A prosthetic socket is aligned by tilting and turning it on the shank. This part is the moving half of that joint.

Datum: the centre of tilt, z up.
- It rides in an aluminium seat of 50 mm radius about the datum; the seat's collar is 57 mm across.
- A flat ring, 52 mm across, slides fore and aft on it at z = −37. The ring's underside has a groove along that direction, 8.1 mm wide and 1.7 mm deep, which must be guided and carry twist.
- An M10 bolt fixed in the collar passes through; the part tilts 10° any way about the datum and turns freely round the bolt.
- Clamped by 22 kN, it must hold 108 N m. Friction paste (0.35) is used on both faces.
- Sweat and rain can reach it.
- Wanted: 200 a year.

Friction on the sphere is the lock: 22 kN × 0.35 × 50 mm = 385 N m, over three times the 108 needed. The disc must stay true under that clamp, so it is C45 steel, zinc-plated. Sphere and hole are turned in one setting from bar, then the top is milled.

It is 52 mm across, like the ring above it. From the flat top to the sphere it measures 5.7 mm at the rim and 11.1 mm at the hole.

Tilt sets the hole. Its lower edge lies 48.1 mm below the centre, where the bolt's flank reaches 48.1 × tan 10° + 5.1 = 13.6 mm from the disc's axis. A 27.2 mm hole therefore also serves as the stop.

Milling the top down by 1.5 mm leaves a tongue 8 mm wide, running fore and aft. It has 0.1 mm of play in the groove and 0.2 mm over its crest, so the flat faces carry the clamp.

The part in FreeCAD (millimetres):

```python
"""Convex disc. Tilts and turns in the collar; z = 0 is its flat top, with the tongue of the fore-and-aft slide."""

import FreeCAD as App
import Part
from FreeCAD import Vector

PLATE_TOP = 65
COUPLING = PLATE_TOP + 120
BALL_Z = COUPLING + 43  # centre of the coupling's tilt
DISC_R = 50
DISC_D = 52
DISC_TOP = COUPLING + 6
TONGUE_WIDTH = 8
TONGUE_HIGH = 1.5
DISC_HOLE = 27.2  # its lower edge meets the bolt at full tilt
BUSH_FLANGE = 66


def beside_tongue(turn):
    """What is milled away on both sides of a tongue."""
    sides = Part.makeCylinder(BUSH_FLANGE, TONGUE_HIGH)
    tongue = Part.makeBox(3 * BUSH_FLANGE, TONGUE_WIDTH, TONGUE_HIGH,
                          Vector(-1.5 * BUSH_FLANGE, -TONGUE_WIDTH / 2, 0))
    tongue.rotate(Vector(0, 0, 0), Vector(0, 0, 1), turn)
    return sides.cut(tongue)


def disc_blank():
    base = Vector(0, 0, TONGUE_HIGH - DISC_R)
    ball = Part.makeSphere(DISC_R, Vector(0, 0, BALL_Z - DISC_TOP))
    blank = Part.makeCylinder(DISC_D / 2, DISC_R, base).common(ball)
    return blank.cut(Part.makeCylinder(DISC_HOLE / 2, DISC_R, base))


disc = disc_blank().cut(beside_tongue(0))

result = disc
Part.show(result)
```
